We need the dark panel that closes the window in a cleaning robot's front cover and carries its lights. Heights are from the floor, widths from the centre line, depths from the flat of the front skirt.

The 3 mm cover's outside runs through depth/height 2/428, 42/560 and 66/1,003, bent at R120, R120 and R150, then climbs rearward at 30.5° to depth 280. Its inside is flat to 215 each side from height 560 up; below that the flat narrows, to 193 at 500 and 176 at 456. The window's half-widths are 166, 204, 204 and 198 at heights 443, 560, 960 and 1,122.

Lenses: two of 86 × 16 lying at ±143, height 881; one upright, 14 × 254, at the centre, height 678. Their light wells seat 7 mm forward of the cover's inside face, parallel to it. A sensor housing passes through, with half-widths 57, 103, 106 and 117 at heights 847, 933, 1,020 and 1,110. From height 936 up, its flange is bonded to the panel's back.

Indoors, splashed, wiped with disinfectant. 300 a year.

At 300 a year a panel over 400 mm wide doesn't pay for an injection tool, so I form it from PC-ABS sheet with a 3 mm wall, and rout the rim and windows.

The panel follows the inside of the cover round the brow and up the slope, and is bonded there. Its rim reaches 213 mm from the centre, 9 mm past the window's straight sides, which hides the edge and gives the glue a land.

The light wells seat 7 mm forward, so with a 3 mm wall the area round the lights is raised by 10 mm. Its flanks run out over 17 mm, which lets the sheet draw without thinning sharply and release from the tool. A scoop near the foot is 14 to 18 mm deep, with flanks at 45°.

Each light window is 1 mm larger than its lens both ways. The large opening clears the housing all round. Below height 936, where the housing has no flange, the gap is nearly 5 mm wide and would let splashes in to the electronics. I close it with a 6 mm closed-cell foam cord, pressed in from behind, and neutral-cure silicone over it from the front, smoothed so that it wipes clean. The light wells are 4 mm shorter than their lenses, which would leave a 0.5 mm slit open at each lens end, so a bead of the same silicone covers each slit from behind. The silicone gets a day to cure before the cover goes on the robot. Four 4 mm holes at ±208 mm locate the panel for trimming; the cover hides them.

CAD program (CadQuery, mm):

```python
"""Face panel."""

import math

import cadquery as cq

SIDES = (1, -1)


def tan(a):
    return math.tan(math.radians(a))


def both(half):
    """A symmetric outline from its half at +u."""
    return [*half, *((-p[0], *p[1:]) for p in reversed(half))]


SKIN = 3  # wall of the formed covers
COVER_BACK = 280
KNEE, BROW = (42, 560), (66, 1003)
ROOF_SLOPE = 30.5
MASK = [(46, 470, 30), (76, 812, 8), (202, 838, 22), (202, 912, 22), (100, 926, 60)]  # raised wings and nose
MASK_RISE, MASK_RUN = 10, 17
SHIELD = [(60, 842, 20), (108, 930, 40), (110, 1020, 200), (119, 1112, 8)]
SCOOP, SCOOP_DEPTH = [(20, 499, 10), (31, 513, 10), (27, 525, 7)], 4
EYE_X, EYE_Z, EYE_L, EYE_W = 143, 881, 86, 16
BAR_Z, BAR_L, BAR_W = 678, 254, 14


def corners(points):
    """Each corner, anticlockwise: its place, the ways in and out, and its radius."""
    if sum(a[0] * b[1] - a[1] * b[0] for a, b in zip(points, [*points[1:], points[0]])) < 0:
        points = points[::-1]
    at = [cq.Vector(*p[:2]) for p in points]
    return [
        (p, (p - at[k - 1]).normalized(), (at[(k + 1) % len(at)] - p).normalized(), (*points[k], 0)[2])
        for k, p in enumerate(at)
    ]


def inset(points, by):
    """The outline moved inward; radii follow."""
    moved = []
    for p, a, b, r in corners(points):
        q = p + cq.Vector(-a.y - b.y, a.x + b.x) * (by / (1 + a.dot(b)))
        moved.append((q.x, q.y, max(r - by * math.copysign(1, a.cross(b).z), 0.5) if r else 0))
    return moved


def draw(workplane, points):
    """The closed outline on a workplane, its corners rounded."""
    end = None
    for p, a, b, r in corners(points):
        half = a.getAngle(b) / 2
        start = p - a * (r * math.tan(half))
        if end is None:
            workplane = workplane.moveTo(start.x, start.y)
        elif (start - end).Length > 1e-5:
            workplane = workplane.lineTo(start.x, start.y)
        end = start
        if r:
            middle = p + (b - a).normalized() * (r * (1 / math.cos(half) - 1))
            end = p + b * (r * math.tan(half))
            workplane = workplane.threePointArc((middle.x, middle.y), (end.x, end.y))
    return workplane.close()


def front(y):
    """A workplane across the panel at y; extrude by a negative distance to go back."""
    return cq.Workplane("XZ", origin=(0, y, 0))


FACE_LEAN = (BROW[0] - KNEE[0]) / (BROW[1] - KNEE[1])
FACE = cq.Plane(origin=(0, KNEE[0] - KNEE[1] * FACE_LEAN, 0), xDir=(1, 0, 0), normal=(0, -1, FACE_LEAN))


def relief(points, foot, top, run, w=0, root=8):
    """A boss (top above foot) or a dent with sloping flanks, w under the skin; root: how far the flanks run on past the foot."""
    way, slope = math.copysign(1, top - foot), run / abs(top - foot)
    shift = way * w * (math.hypot(1, slope) - slope)
    ends = ((foot - way * root - w, shift - root * slope), (top - w, shift + run))
    # heights count from the black panel's cheeks, SKIN behind FACE
    wires = [draw(cq.Workplane(FACE).workplane(offset=h - SKIN), inset(points, by)).val() for h, by in ends]
    return cq.Workplane(obj=cq.Solid.makeLoft(wires, True))


def slope_z(y):
    return BROW[1] + (y - BROW[0]) * tan(ROOF_SLOPE)


def face_side(w):
    return inset([(2, 300), (2, 428, 120), (*KNEE, 120), (*BROW, 150), (330, slope_z(330)), (330, 300)], w)


FACE_RIM = both([(168, 432, 36), (213, 560, 150), (213, 1150)])
TOOLING_HOLES = [(x, z) for x in (-208, 208) for z in (580, 940)]  # under the front cover


def face_form(w):
    side = draw(cq.Workplane("YZ", origin=(-240, 0, 0)), face_side(SKIN + w)).extrude(480)
    return (
        relief(both(MASK), 0, MASK_RISE, MASK_RUN, w, root=2)
        .union(side)
        .cut(relief(both(SCOOP), 0, -SCOOP_DEPTH, SCOOP_DEPTH, w, root=30))
    )


panel = (
    face_form(0)
    .intersect(draw(front(-10), FACE_RIM).extrude(-(COVER_BACK + 10)))
    .cut(face_form(SKIN))
)

# silicone seals the lens ends and, over foam cord, the housing below its flange
shield = draw(front(-10), both(SHIELD)).extrude(-310)
eyes = front(-10).pushPoints([(s * EYE_X, EYE_Z) for s in SIDES]).slot2D(EYE_L + 1, EYE_W + 1).extrude(-310)
bar = front(-10).center(0, BAR_Z).slot2D(BAR_L + 1, BAR_W + 1, 90).extrude(-310)
panel = panel.cut(shield).cut(eyes).cut(bar)

panel = panel.cut(front(0).pushPoints(TOOLING_HOLES).circle(4 / 2).extrude(-100))

result = panel
```
